Small gearboxes in a household robot start with a gear on a motor shaft, 2 mm thick and knurled, that ends 10 mm from the motor's face. It drives a moulded wheel of module 0.5 with 44 teeth and a profile shift of -0.3, at 14 mm between centres, whose teeth lie 5.5 to 9.5 mm from that face. The motor turns at 7,500 rpm and gives up to about 25 mN m when a drive jams; each robot has three such gearboxes, which makes 300,000 gears a year.

With 14 mm between centres and 44 teeth on the wheel, 12 teeth remain: 2 × 14 / 0.5 − 44. So few teeth of 20° would be undercut at the root, which a shift of (17 − 12) / 17 = 0.29 avoids. I use 0.3, which matches the wheel's -0.3 and keeps the centres.

Acetal runs quietly and needs little grease. At 300,000 a year, moulding on a core pin beats cutting brass. A jam puts 25 / 3 = 8.3 N on a tooth; over 4 mm of contact, with a form factor of 0.3, that is 8.3 / (4 × 0.5 × 0.3) = 14 MPa, which acetal bears.

The gear is 5 mm wide, from 4.8 to 9.8, so it covers the wheel's teeth on both sides despite end play. Its bore of 1.98 mm is pressed onto the knurl. About 1.5 mm of material is left between bore and tooth root to hold that press fit.

The part in build123d (millimetres):

```python
"""Motor pinion."""

import math
from build123d import *

DRAFT = 0.6  # degrees, on all deep walls
PRESS, MOST_PRESS = 0.01, 0.08  # interference of pins and shafts in mouldings: as a share, and at most
STAGES = ((0.5, 12, 44), (0.6, 12, 50), (0.8, 12, 48))  # module, pinion and wheel of each stage
SHIFT = 0.3  # of the twelve-tooth pinions; their wheels have the opposite


def toward(start, length, angle):
    return start[0] + length * math.cos(math.radians(angle)), start[1] + length * math.sin(math.radians(angle))


def tight(d):
    """The bore in a moulding that grips this size."""
    return d - min(PRESS * d, MOST_PRESS)


def spur(module, teeth, shift=0.0, phase=0.0):
    """Involute teeth of 20 degrees, thinned by 0.08 module for backlash; one tooth points at phase."""
    pitch, pressure = module * teeth / 2, math.radians(20)
    base, tip, root = pitch * math.cos(pressure), pitch + module * (1 + shift), pitch - module * (1.25 - shift)
    thick = module * (math.pi / 2 + 2 * shift * math.tan(pressure) - 0.08)

    def half(r):
        angle = math.acos(min(base / r, 1))
        return math.degrees(thick / (2 * pitch) + math.tan(pressure) - pressure - math.tan(angle) + angle)

    edges = []
    for k in range(teeth):
        middle = phase + 360 * k / teeth
        rise, fall = ([toward((0, 0), r, middle + way * half(r)) for r in (root, (root + 1.4 * tip) / 2.4, tip)] for way in (-1, 1))
        edges += [Edge.make_three_point_arc(*rise), Edge.make_line(rise[2], fall[2]), Edge.make_three_point_arc(*fall[::-1]),
                  Edge.make_line(fall[0], toward((0, 0), root, middle + 360 / teeth - half(root)))]
    return Sketch([Face(Wire(edges))])


def pinion_teeth(stage):
    return spur(stage[0], stage[1], SHIFT if stage[1] < 17 else 0)


ALONG = {"z": (Plane.XY, 1), "x": (Plane.YZ, 1), "y": (Plane.XZ, -1)}


def prism(outline, start, end, draft=DRAFT, along="z"):
    """The outline at start, narrowing toward end by the draft."""
    plane, way = ALONG[along]
    faces = [face if face.normal_at().Z > 0 else -face for face in outline.faces()]
    solid = extrude(faces, abs(end - start), taper=draft, mode=Mode.PRIVATE)
    if (end - start) * way < 0:
        solid = solid.mirror(Plane.XY)
    return plane * Pos(0, 0, start * way) * solid


def pins(d, start, end, spots, draft=0.0, along="z"):
    """Round pins that have the diameter d at end, and widen toward start by the draft."""
    plane, way = ALONG[along]
    long = abs(end - start)
    feet = [Plane((*spot, start * way), z_dir=(0, 0, math.copysign(1, (end - start) * way))) for spot in spots]
    root = d / 2 + long * math.tan(math.radians(draft))
    return [plane * (Solid.make_cone(root, d / 2, long, foot) if draft else Solid.make_cylinder(d / 2, long, foot)) for foot in feet]


def cut(*tools):
    add(list(tools), mode=Mode.SUBTRACT)


def pad(outline, start, end, draft=DRAFT, along="z"):
    add(prism(outline, start, end, draft, along))


def holes(d, mouth, floor, spots=((0, 0),), draft=0.0, along="z"):
    cut(*pins(d, mouth, floor, spots, draft, along))


with BuildPart() as pinion:
    pad(pinion_teeth(STAGES[0]), 4.8, 9.8, 0)
    holes(tight(2), 4.8, 9.8)

result = pinion.part
```
